The moving jaw of a robot's carton clamp is an upright plate. This part hangs it from two rail carriages and takes the pull of two air cylinders. Datum: the carriages' underside, the plate's inner face, and the clamp's centre line.

- Carriages: centred 170 mm either side and 65 mm inward of the plate, each with four M6 threads, 35 mm across by 50 mm along the travel.
- Cylinders: each pulls inward with 633 N, through an M12 × 1.25 stud, 100 mm either side and 45 mm down.
- Plate: 20 mm aluminium, which can be tapped. It has a 14 mm hole behind each stud, as the studs are 20 mm long. A rubber pad on its inner face begins 140 mm down.

The carton pushes back 320 mm below the carriages. Keep it light, as the robot carries it. Dry and dusty. 1,200 a year.

A level face has to meet an upright one, which is what an angle section does. I saw 400 mm of extruded 120 × 120 × 10 mm angle in 6061-T6, drill it and anodise it. A welded bracket would need straightening to keep both carriages in one plane.

The level leg reaches 120 mm inward and covers the carriages' screw patterns. The upright leg ends 20 mm above the rubber pad.

The carton's push and the cylinders' pull act 275 mm apart, so the corner bends with 1,267 × 275 = 348,000 N·mm. Shared over the whole length at 10 mm thickness, that is 52 N/mm². It is higher near the carriages, but the alloy has several times that in hand. The 8 mm inner radius eases the corner.

Six M8 screws in two rows, 30 and 100 mm down, hold the plate against tipping. The studs screw straight into the leg, where eight turns of fine thread easily carry 633 N.

The part in CadQuery (millimetres):

```python
"""Jaw angle.

Z is up and Y points outward, to the plate. The origin is on the clamp's centre line, 195 mm above the carriages' underside and 400 mm inward of the plate's inner face.
"""

import cadquery as cq

CLEAR = {6: 6.6, 8: 9}
DECK_TOP = -140
DECK_THICK = 15
DECK_UNDER = DECK_TOP - DECK_THICK
JAW_Y = 400
ANGLE, ANGLE_WALL, ANGLE_LENGTH = 120, 10, 400
RAIL_X = 170
GUIDE_HEIGHT = 40
CARRIAGE_Y = 335
CYLINDER_X = 100
CYLINDER_Z = -240
ROD_THREAD = 12
JAW_TOP = DECK_UNDER - GUIDE_HEIGHT
JAW_PLATE_SCREWS = [(x, JAW_TOP - z) for x in (-170, 0, 170) for z in (30, 100)]
CARRIAGE_SCREWS = [(x + a * 17.5, CARRIAGE_Y + b * 25) for x in (RAIL_X, -RAIL_X) for a, b in ((1, 1), (-1, 1), (-1, -1), (1, -1))]
ROD_HOLES = [(x, CYLINDER_Z) for x in (CYLINDER_X, -CYLINDER_X)]

angle = (
    cq.Workplane("YZ")
    .polyline([
        (JAW_Y, JAW_TOP),
        (JAW_Y - ANGLE, JAW_TOP),
        (JAW_Y - ANGLE, JAW_TOP - ANGLE_WALL),
        (JAW_Y - ANGLE_WALL, JAW_TOP - ANGLE_WALL),
        (JAW_Y - ANGLE_WALL, JAW_TOP - ANGLE),
        (JAW_Y, JAW_TOP - ANGLE),
    ])
    .close()
    .extrude(ANGLE_LENGTH / 2, both=True)
    .edges(cq.selectors.NearestToPointSelector((0, JAW_Y - ANGLE_WALL, JAW_TOP - ANGLE_WALL)))
    .fillet(8)
)

result = (
    angle
    .copyWorkplane(cq.Workplane("XZ", origin=(0, JAW_Y - ANGLE_WALL, 0)))
    .pushPoints(JAW_PLATE_SCREWS)
    .hole(CLEAR[8], ANGLE_WALL)
    .copyWorkplane(cq.Workplane("XY", origin=(0, 0, JAW_TOP)))
    .pushPoints(CARRIAGE_SCREWS)
    .hole(CLEAR[6], ANGLE_WALL)
    .copyWorkplane(cq.Workplane("XZ", origin=(0, JAW_Y - ANGLE_WALL, 0)))
    .pushPoints(ROD_HOLES)
    .hole(ROD_THREAD, ANGLE_WALL)
)
```
